- Outer shell of the pod at the end of a drone's arm. It joins two motors, one above and one below, to the pod's core.
- Datum: the pod's middle, on the vertical motor axis.
- Core: 42.2 mm across, z −12 to 12.
- Motor feet: 42.2 mm across, from 12 to 16 mm above and below the middle. Each has three radial M2 threads at 14 mm, at 60°, 180° and 300°.
- Turning bells, 46 mm across, start 21 mm above and below the middle.
- An 18 mm arm tube enters at 180° and a 5 mm light looks out at 0°, both at mid-height.
- When the arm is folded, the pod rests on a tube whose surface is 23 mm from the pod's axis.
- Each motor pulls with 7 N and twists with 0.19 N m.
- Dry outdoor use; 400 a year.

The resting tube sets the outside at 46 mm, flush with the bells. The loads are small: 0.19 N m over three screws at 21 mm is 3 N each. Mass at the end of an arm matters more, so the skin is only 1.2 mm thick.

Over a 2.2 mm hole, the seat of a countersunk M2 head is 1.15 mm deep and would leave only 0.05 mm of that skin. Six inner ribs, 6 mm wide and 0.6 mm high, make the wall 1.8 mm where the screws sit. They also centre the core and both motor feet with 0.1 mm of clearance, which adhesive fills at the core only. A plain 1.8 mm wall would weigh about a third more.

The ribs end in 45° ramps that lead the motor feet in. The sleeve is 41 mm long, which leaves 0.5 mm to each turning bell.

Sintered nylon gives ribs and side openings in one piece. It holds only about ±0.3 mm on this diameter, more than the 0.2 mm of play between ribs and motor feet, so some sleeves would not go on as sintered. The ribs must be sintered 0.3 mm higher than drawn and their crests bored to 42.4 mm. The screw holes are then drilled and countersunk in a jig. They are 2.2 mm wide, since 2.0 mm would leave an M2 screw no clearance.

CAD program (CadQuery, mm):

```python
"""Pod sleeve. A thin skin whose ribs are bonded to the core, centre both motors and take their screws; the ribs' ends are ramps that lead these in."""

import cadquery as cq

ARM_D = 18
POD_D = 46
SLEEVE_HALF = 20.5
SLEEVE_WALL = 1.2
SLEEVE_RIBS, RIB_W, RIB_H, RIB_HALF = 6, 6, 0.6, 17  # inside the sleeve, behind its screws
CORE_HALF = 12
LIGHT_HOLE = 8
ARM_HOLE = ARM_D + 0.5
SPIDER_T = 4
SPIDER_ARMS = (60, 180, 300)
MOTOR_SCREW_Z = CORE_HALF + SPIDER_T / 2
SUNK_HEAD = 4.5  # of an M2 countersunk screw
SCREW_HOLE = 2.2  # clears its thread


def section(points):
    """A solid of (radius, height) points, revolved about z."""
    return cq.Workplane("XZ").polyline(points).close().revolve(360, (0, 0, 0), (0, 1, 0))


SLEEVE_SCREWS = [
    cq.Location((0, 0, 0), (0, 0, 1), a) * cq.Location((POD_D / 2, 0, z), (0, 1, 0), 90)
    for z in (MOTOR_SCREW_Z, -MOTOR_SCREW_Z)
    for a in SPIDER_ARMS
]


def countersink():
    """The seat of an M2 countersunk screw whose head lies at z = 0."""
    r = SCREW_HOLE / 2
    return section([(0, 0.2), (SUNK_HEAD / 2 + 0.2, 0.2), (r, r - SUNK_HEAD / 2), (r, -3), (0, -3)])


skin, crest = POD_D / 2 - SLEEVE_WALL, POD_D / 2 - SLEEVE_WALL - RIB_H
half = [(crest, RIB_HALF), (skin, RIB_HALF + RIB_H), (POD_D / 2, RIB_HALF + RIB_H)]

ribs = (
    cq.Workplane("XY")
    .polarArray(crest, 0, 360, SLEEVE_RIBS)
    .rect(RIB_W, RIB_W)
    .extrude(SLEEVE_HALF, both=True)
)
sleeve = (
    section(half + [(r, -z) for r, z in reversed(half)])
    .intersect(ribs)
    .union(cq.Workplane("XY").circle(POD_D / 2).circle(skin).extrude(SLEEVE_HALF, both=True))
    .cut(cq.Workplane("YZ").circle(ARM_HOLE / 2).extrude(-POD_D))
    .cut(cq.Workplane("YZ").circle(LIGHT_HOLE / 2).extrude(POD_D))
)
for screw in SLEEVE_SCREWS:
    sleeve = sleeve.cut(cq.Workplane(obj=countersink().val().moved(screw)))

result = sleeve
```
